The rotating top of a drone's outrunner motor joins magnet ring, shaft and propeller, and turns at up to 3,250 rpm with 6 N·m and 132 N of lift. Measured up from the upper bearing's inner ring (12 mm bore, 17 mm outside), the magnet ring's top face lies at z = 6, with a 104.8 mm bore and 108 mm outside, and the magnets in its bore reach up to z = 2; the windings reach z = 5 between radii of 37 and 48 mm, and the propeller's plate and the head of the 11.99 mm shaft both seat at z = 14, the plate with two M4 screws 14 mm from the axis. Square to the line of these screws, 35 mm from the axis, the plate's two blade pivots hang down to z = 6, with M6 nuts 11.5 mm across their corners. Magnets and stator are only 0.5 mm apart, up to 360 W of heat must leave with the air, spray gets in, and the yearly need is 120,000.

With an air gap of 0.5 mm, the magnet ring must run true to the shaft. I die-cast the bell in A380 for its thin web and openings, then turn the ring's seat and the 12.02 mm bore in one chucking.

The ring slips over a spigot 3 mm high and is bonded there. The web above it is 2.5 mm thick and clears the windings by 1 mm. Six openings between radii of 22 and 46 mm let hot air out and leave spokes 10 mm wide. Two of them also make room for the nuts and ends of the blade pivots. At 6 N·m each spoke carries about 22 N at its outer end, which bends it at less than 15 MPa. Walls parallel to the die's pull would grip the die and score as the casting comes out, so those of the openings have 2.5° of draft. The openings are widest at the underside, which makes the spokes 0.2 mm wider at the top face.

The hub is 36 mm across and 8 mm thick at the propeller screws, so they have thread right through. A narrower boss, 16 mm across, reaches down to the bearing and touches only its inner ring. Paint protects the casting from spray.

The model, in CadQuery:

```python
"""Motor bell. The top of the upper bearing's inner ring, from which the brief measures, lies at z = 72 here."""

import math
import cadquery as cq

CORE_DRAFT = 2.5
SEAT_DRAFT = 0.6
GATE_FLAT = 0.4
STOCK = 0.5
BASE_HUB_TOP = 72
BELL_D = 108
BELL_Z = 78
BELL_WALL = 2.5
BELL_HUB_D = 36
BELL_TOP = 86
BELL_VENTS = 6
BELL_SPIGOT = 3
RING_BORE = 104.8
SHAFT_D = 11.99
BOND = 0.03  # play of a seat that takes retaining compound
HUB_BOLT = 14
HUB_THREAD = 4

BELL_GATE = (BELL_D / 2 - GATE_FLAT, 0, BELL_Z)


def vent(inner, outer, count, spoke):
    """One opening between two spokes, centred on +x."""

    def corner(r, side):
        angle = side * (math.pi / count - math.asin(spoke / 2 / r))
        return (r * math.cos(angle), r * math.sin(angle))

    return (
        cq.Sketch()
        .segment(corner(inner, -1), corner(outer, -1))
        .arc(corner(outer, -1), (outer, 0), corner(outer, 1))
        .segment(corner(outer, 1), corner(inner, 1))
        .arc(corner(inner, 1), (inner, 0), corner(inner, -1))
        .assemble()
        .vertices()
        .fillet(2.5)
        .reset()
    )


BELL_BORE = SHAFT_D + BOND
BELL_SEAT = [
    (RING_BORE / 2 - 0.5, BELL_Z - BELL_SPIGOT),
    (RING_BORE / 2 - 0.02, BELL_Z - BELL_SPIGOT + 0.5),
    (RING_BORE / 2 - 0.02, BELL_Z),
]

rim, seat, hub = BELL_D / 2, RING_BORE / 2 + STOCK, BELL_HUB_D / 2
top, low = BELL_Z + BELL_WALL, BELL_Z - BELL_SPIGOT

# hub, plate and spigot
bell = (
    cq.Workplane("XZ")
    .polyline([
        (BELL_BORE / 2, BASE_HUB_TOP),
        (8, BASE_HUB_TOP),
        (8.5, BELL_Z),
        (seat - 3, BELL_Z),
        (seat - 2.6, low),
        *BELL_SEAT,
        (rim, BELL_Z),
        (rim - 0.1, top - 1),
        (rim - 1.2, top),
        (hub + 0.5, top),
        (hub, BELL_TOP),
        (BELL_BORE / 2, BELL_TOP),
    ])
    .close()
    .revolve(360, (0, 0, 0), (0, 1, 0))
)

# vents
opening = (
    cq.Workplane("XY", origin=(0, 0, BELL_Z))
    .placeSketch(vent(hub + 4, rim - 8, BELL_VENTS, 10))
    .extrude(BELL_WALL, taper=CORE_DRAFT)
)
for i in range(BELL_VENTS):
    bell = bell.cut(opening.rotate((0, 0, 0), (0, 0, 1), i * 360 / BELL_VENTS))

# The small flat on which a runner is cut off flush
gate_plane = cq.Plane(
    origin=BELL_GATE,
    xDir=(0, 1, 0),
    normal=(1, 0, math.tan(math.radians(SEAT_DRAFT))),
)
bell = bell.cut(cq.Workplane(gate_plane).rect(40, 40).extrude(5))

# tapped holes, through the hub's flange
result = (
    bell.copyWorkplane(cq.Workplane("XY", origin=(0, 0, BELL_TOP)))
    .pushPoints([(0, -HUB_BOLT), (0, HUB_BOLT)])
    .hole(HUB_THREAD)
)
```
